A drone pilot's radio sits on a sloping tray. This part supports the tray's right side and the pilot's right hand.

Datum: x right from the radio's centreline, y away from the pilot from its near edge, z up from the ground.

- The tray's edge is at x 102. Its underside is at z 1.8 + 0.325y, a slope of 18°. Two M3 screws pass up through your part, square to the tray, at x 92, y 84 and 141.
- A 6 mm wire bail for the neck strap swings on an M3 cross screw at x 105.7, y 172, z 47.8. It lies toward the pilot, dipping 11°, and swings up 90°. It needs a firm stop at each end.
- A display on the tray begins at y 275; support the tray to just short of it.

The set weighs 1.8 kg, centred near y 137. It hangs from two bails or stands on the ground. 40 a year, used outdoors.

Hand support, tray support and bail pivot all meet here, and at 40 a year printing them as one piece in PA12 powder avoids both tooling and joints.

The hand lies on a hollow wedge from x 109 to 157, up to 86 mm high, with walls of about 2 mm, 1.5 at the thinnest, and rounded edges. Only the edges on the ground and along the bail's slot are drawn square, and the hand crosses the slot's top one: rub the slot's edges down to a 1 mm radius after printing. It is open underneath so that loose powder falls out.

Beside it a 3 mm keel stands on the ground from y 52 to 274, well either side of the centre of mass, so the set does not tip. Its top follows the tray. A 4 mm ledge on the keel reaches under the tray and takes the two screws.

Between keel and wedge is a 6.6 mm slot for the 6 mm bail. A block in the slot is cut to the shape the bail sweeps, so its two edges are the stops. The pivot lies just beyond the wedge, so the wedge's inner wall runs on as a 3 mm cheek round it, where the strap's load enters. Windows in keel and block save weight.

The model, in build123d:

```python
"""Right hand rest. A hollow wedge, and a keel under the tray with the bail's slot between them; z = 0 is the ground."""

import math
from build123d import *

M3_CLEAR = 3.4
DOWN = (Align.CENTER, Align.CENTER, Align.MAX)


def polar(radius, angle):
    return radius * math.cos(math.radians(angle)), radius * math.sin(math.radians(angle))


RADIO_H = 46
RADIO_TILT = 18
RADIO = (200, 180, 40)
TRAY_T = 2
TRAY_HOLES = [(s * 92, y) for s in (1, -1) for y in (75, 135)]
REST_IN, REST_OUT, REST_WALL = 109, 157, 2
LEDGE_X, LEDGE_T, LEDGE_YS = 85, 4, (40, 260)  # LEDGE_YS is measured up the tray's slope; the ledge ends 16 short of the display
KEEL_X, KEEL_T, KEEL_YS = 102.4, 3, (52, 274)  # the ledge's web, which stands on the ground
KEEL_WINDOWS = [[(84, 6), (156, 6), (156, 42), (84, 19)], [(194, 6), (256, 6), (194, 48)], [(204, 56), (266, 14), (266, 76)]]
REST_INNER = [(36, 0), (36, 34), (102, 80), (152, 86), (170, 0)]
REST_OUTER = [(48, 0), (48, 34), (90, 74), (134, 80), (170, 0)]
BAIL_D = 6
BAIL_X = (KEEL_X + REST_IN) / 2
BAIL_Y = 172
BAIL_DIP = 11
BAIL_LEGS, BAIL_BEND, BAIL_R, BAIL_EYE, BAIL_TAIL = (165, 22), 55, 12, 3.5, 5
BAIL_BLOCK = [(KEEL_YS[0], 0), (186, 0), (186, 52), (176, 72), (150, 72), (KEEL_YS[0], 26)]  # between keel and rest, with both stops
BAIL_BLOCK_WINDOWS = [[(60, 3), (104, 3), (104, 50), (60, 40)], [(108, 3), (160, 3), (160, 60), (108, 50)], [(164, -3), (182, -3), (182, 36), (164, 36)]]
BAIL_CHEEK = [(150, 0), *BAIL_BLOCK[1:5]]
HOOK_Z = 12.4


def outline(points, plane=Plane.XY, radius=0):
    with BuildSketch(plane) as sketch:
        with BuildLine():
            Polyline(*points, close=True)
        make_face()
        if radius:
            fillet(sketch.vertices(), radius)
    return sketch.sketch


RADIO_FACE = Plane(Pos(0, 0, RADIO_H) * Rot(RADIO_TILT, 0, 0))
TRAY_Z = -RADIO[2] - TRAY_T


def bail_point(along):
    """A point on the bail's second leg; the first runs from the pivot along +x."""
    (sx, sy), (dx, dy) = polar(BAIL_R, BAIL_BEND - 90), polar(along, BAIL_BEND)
    return BAIL_LEGS[0] + sx + dx, BAIL_R + sy + dy


EYE = bail_point(BAIL_LEGS[1] - BAIL_EYE)
BAIL_Z = HOOK_Z + polar(EYE[0], BAIL_DIP)[1]


def bail_room():
    """The side view of what the bail sweeps, from stop to stop."""
    with BuildSketch() as sketch:
        with Locations((BAIL_Y, BAIL_Z)):
            Circle(BAIL_TAIL + 1.5)
            with Locations(Rot(0, 0, BAIL_DIP) * Pos(BAIL_D / 2, -BAIL_D / 2)):
                Rectangle(BAIL_LEGS[0], BAIL_LEGS[0], align=(Align.MAX, Align.MIN))
    return sketch.sketch


w, under_tray = REST_WALL, RADIO_FACE.offset(TRAY_Z)
room = lambda rows: [(y + dy, z + dz) for (y, z), (dy, dz) in zip(rows, [(w, -1), (w, -w), (w / 2, -1.2 * w), (-w, -1.2 * w), (-w, -1)])]
with BuildPart() as keel:
    with BuildSketch(Plane.YZ.offset(KEEL_X)):
        with Locations((KEEL_YS[0], 0)):
            Rectangle(KEEL_YS[1] - KEEL_YS[0], 2 * RADIO_H, align=(Align.MIN, Align.MIN))
        for window in KEEL_WINDOWS:
            add(outline(window, radius=4), mode=Mode.SUBTRACT)
    extrude(amount=-KEEL_T)
    split(bisect_by=under_tray, keep=Keep.BOTTOM)
with BuildPart() as part:
    loft([outline(REST_INNER, Plane.YZ.offset(REST_IN)), outline(REST_OUTER, Plane.YZ.offset(REST_OUT))])
    fillet(part.edges().filter_by(lambda e: e.center().Z > 1 and e.center().X > REST_IN + 1), 2.5)
    loft([outline(room(REST_INNER), Plane.YZ.offset(REST_IN + w)), outline(room(REST_OUTER), Plane.YZ.offset(REST_OUT - w))], mode=Mode.SUBTRACT)
    add(keel.part)
    with BuildSketch(under_tray):
        with Locations((LEDGE_X, LEDGE_YS[0])):
            Rectangle(KEEL_X - LEDGE_X, LEDGE_YS[1] - LEDGE_YS[0], align=(Align.MIN, Align.MIN))
    extrude(amount=-LEDGE_T)
    with BuildSketch(Plane.YZ.offset(KEEL_X)):
        Polygon(*BAIL_BLOCK, align=None)
        add(bail_room(), mode=Mode.SUBTRACT)
        for window in BAIL_BLOCK_WINDOWS:
            add(outline(window, radius=3), mode=Mode.SUBTRACT)
    extrude(amount=REST_IN - KEEL_X)
    extrude(outline(BAIL_CHEEK, Plane.YZ.offset(REST_IN)), KEEL_T)
    with Locations((BAIL_X, BAIL_Y, BAIL_Z)):
        Cylinder(M3_CLEAR / 2, 3 * BAIL_D, rotation=(0, 90, 0), mode=Mode.SUBTRACT)
    with Locations(*[under_tray * Pos(*p) for p in TRAY_HOLES[:2]]):
        Cylinder(M3_CLEAR / 2, LEDGE_T, align=DOWN, mode=Mode.SUBTRACT)

result = part.part
```
